A driverless floor sweeper carries its front laser scanner on an upright 25 mm square steel tube, and this part joins the two. Take the centre of its top face as datum. The scanner is 80 mm across, stands on a foot 62 mm across and 1.5 mm high, weighs 420 g and has two M4 threads, 12 mm deep, 24 mm to the left and right of centre; its plug, up to 16 mm across, must pass down 26 mm behind centre. The tube stands below on the same axis. A plastic hood with an 85 mm round opening lifts off over the scanner; the opening is routed 5.5° out of square, and its edge beside this part lies 42.2 mm from the axis behind and 43.0 to 43.3 mm in front. A sponge tape 6 mm wide and 3 mm thick, stuck round this part's edge, closes the gap. Someone may lean on the scanner with 200 N. Indoor dust, 300 a year.

The part has to hold the scanner square to the tube, pass a plug and give the sponge a seat. A flat disc does all three, laser-cut from S235 so that it welds to the steel tube, then powder coated.

The diameter is 80 mm. That leaves 2.2 mm to the hood's opening behind, but 3.0 to 3.3 mm in front, where a 3 mm sponge would not reach the hood and would let dust in. The tape is therefore 5 mm thick instead, which the hood squeezes by at least 1.7 mm all round. The thickness is 6 mm, equal to the tape's width. Even if only a strip as wide as the tube carried 200 N at the rim, the stress would be at most 200 × 16 / 54 = 59 MPa, beside the plug hole.

Two 4.5 mm holes take M4 × 16 screws from below, with 10 mm of thread in the scanner. The 16.5 mm plug hole starts 5 mm clear of the tube's wall and leaves nearly 6 mm of rim outside it. It also reaches 3 mm past the scanner's foot, so dust could get in under the scanner and down the hole if it stayed open. Once the plug is through, the hole is therefore filled: two turns of 3 mm sponge tape round the 6 mm cable make 18 mm, which the hole squeezes to 16.5 mm.

The part in FreeCAD (millimetres):

```python
"""Stay head."""

import FreeCAD as App
import Part
from FreeCAD import Vector

FRONT_LIDAR_D = 80
GLAND_HOLE = 16.5
HEAD_T = 6
SIDES = -1, 1  # left, right


def bore(d, depth, places):
    """Holes that go up from each place."""
    return [Part.makeCylinder(d / 2, depth, place) for place in places]


FRONT_HOLES = [Vector(0, s * 24, -HEAD_T) for s in SIDES]
FRONT_CABLE = Vector(26, 0, -HEAD_T)
d = FRONT_LIDAR_D
holes = FRONT_HOLES
screw = 4.5
cable = FRONT_CABLE

head = Part.makeCylinder(d / 2, HEAD_T, Vector(0, 0, -HEAD_T))  # sponge tape 6 x 5 goes round its edge
head = head.cut(bore(screw, HEAD_T, holes))
head = head.cut(bore(GLAND_HOLE, HEAD_T, [cable]))  # passes the lidar's plug; sponge tape round the cable then fills it

result = head
Part.show(result)
```
